- Gives owners of a plasma cutting table a place near the torch for a pointer or scribe of their own choice, at a height they can set.
- It hangs from the underside of the torch carriage, 226 mm above the sheet's support, and must come off quickly when cut parts may tip up.
- Datum: one M5 thread in that underside.
- A roller's bolt stands 29 mm in front of the thread, with a washer of 8 mm radius. A switch begins 25 mm behind it.
- Sideways room: 20 mm each way, as the carriage runs up to the beam's foot.
- At least 75 mm must stay free above the sheet's support.
- Load: a light pointer. A tipped part may also catch the strap while the carriage is driven with up to 200 N, and this must not harm the carriage.
- Quantity: 100 a year.

Nobody knows yet which pointer will be fitted, so the strap offers a row of slots instead of one mount. Five upright slots, 15 × 7 at 25 mm pitch, take a small screw at five heights, each adjustable by 8 mm.

It is 2 mm S235, laser-cut, folded once and powder coated. The folded tab takes a single M5 screw, so the strap comes off in one step. The tab puts the hanging part 15 mm in front of the screw, 6 mm clear of the roller's washer.

A length of 144 mm leaves 82 mm above the sheet's support.

The strap is deliberately thin. Beside a slot 19 mm of width is left, which yields when about 235 × (19 × 2² / 6) / 119 = 25 N pushes the lower end across the flat. Caught that way, it bends well before 200 N builds up; caught on its edge it is far stiffer, which is to be tested. The price is flexibility: 10 N there moves the end about 3 mm.

The model, in OpenSCAD:

```openscad
// Slotted strap. Hangs under the carriage, for a pointer or scribe.
// The origin is the outside corner of the bend, level with the carriage's
// underside; the M5 thread is 15 mm behind it, toward +y. z points up.

$fn = 96;

CLEAR_5 = 5.5;  // ISO 273 medium clearance hole for M5
STRAP_W = 26;
STRAP_L = 144;
STRAP_T = 2;
STRAP_TAB = 26;
STRAP_SCREW_Y = 15;
STRAP_PITCH = 25;

CORNER_R = 1;
SLOT_L = 15;
SLOT_W = 7;
SLOT_X = 4;
eps = 0.01;

// A w by h plate below the x axis, with its corner at the origin rounded.
module rounded_corner(w, h, r) {
    hull() {
        translate([r, -r]) circle(r);
        translate([0, -h]) square([w, h - r]);
        translate([r, -h]) square([w - r, h]);
    }
}

// Side view of the bent sheet: t thick, r inside the bend.
module fold(high, drop, t, r) {
    difference() {
        rounded_corner(high, drop, r + t);
        translate([t, -t]) rounded_corner(high, drop, r);
    }
}

module slot(length, width) {
    hull()
        for (s = [-1, 1])
            translate([0, s * (length - width) / 2]) circle(d = width);
}

// Front view of the strap, with its slots.
module outline() {
    difference() {
        hull() {
            for (s = [-1, 1])
                translate([s * (STRAP_W / 2 - CORNER_R), CORNER_R - STRAP_L])
                    circle(CORNER_R);
            translate([-STRAP_W / 2, -2 * STRAP_T])
                square([STRAP_W, 2 * STRAP_T + eps]);
        }
        for (k = [0:4])
            translate([SLOT_X, 12 - STRAP_L + k * STRAP_PITCH])
                slot(SLOT_L, SLOT_W);
    }
}

module strap() {
    difference() {
        intersection() {
            rotate([90, 0, 90])
                linear_extrude(STRAP_W + 2 * eps, center = true)
                    fold(STRAP_TAB, STRAP_L + eps, STRAP_T, STRAP_T);
            translate([0, STRAP_TAB + eps, 0])
                rotate([90, 0, 0])
                    linear_extrude(STRAP_TAB + 2 * eps)
                        outline();
        }
        translate([0, STRAP_SCREW_Y, -STRAP_T - eps])
            cylinder(d = CLEAR_5, h = STRAP_T + 2 * eps);
    }
}

strap();
```
